We need 20,000 of these a year to close the nose of a small air cylinder and keep its rod seal in. The part sits in a 7.5 mm bore in an aluminium nose, 2 mm deep to a shoulder, which is the datum; behind the shoulder lies the seal in a 6.8 mm pocket, and air at up to 0.7 MPa pushes it outward over about 21 mm². A hexagonal rod, 4.2 mm across flats and 4.85 across corners, slides through the middle, and its angle to the part isn't known when the part goes in.

The air pushes with 0.7 x 21 = 15 N, which a press fit holds without a thread or a circlip groove. The ring is 7.53 mm outside for the 7.5 mm bore and 2 mm long, so it ends flush with the nose. At the full 0.03 mm of interference I estimate a grip of 90 N, or 3 N for each 0.001 mm. With the usual 0.015 mm of tolerance on both ring and bore, the interference could fall to nothing, so both must be held closer: the ring to 7.521 to 7.530 mm and the bore to 7.500 to 7.509 mm. That leaves at least 0.012 mm, or about 36 N against the air's 15 N, to be proved by pushing out some of the loosest pairs.

It is turned from aluminium like the nose, so the fit doesn't change with temperature. The hole is round, 5.1 mm, and clears the rod's corners by 0.12 mm a side at any angle. A hexagonal hole would have to be broached and lined up. The inner end tapers to 7.33 mm over 0.3 mm, which starts the ring straight in its bore; the outer end has a small chamfer.

CAD program (CadQuery, mm):

```python
"""Seal retainer. z = 0 is its outer end, flush with the nose; its inner end, at z = 2, meets the shoulder."""

import cadquery as cq

EDGE = 0.3  # broken edges and lead-ins
BREAK = 0.15  # the same on the smallest pieces
PRESS = 0.03
LOOSE = 0.2
RETAINER_D, RETAINER_ID, RETAINER_L = 7.5, 5.1, 2  # its round bore clears the rod at any angle


def bush_outline(seat, length):
    d = seat + PRESS
    return [(d - 2 * BREAK, 0), (d, BREAK), (d, length - EDGE), (d - LOOSE, length)]


corners = [(RETAINER_ID, 0), *bush_outline(RETAINER_D, RETAINER_L), (RETAINER_ID, RETAINER_L)]

retainer = (
    cq.Workplane("XZ")
    .polyline([(d / 2, z) for d, z in corners])
    .close()
    .revolve(360, (0, 0, 0), (0, 1, 0))
)

result = retainer
```
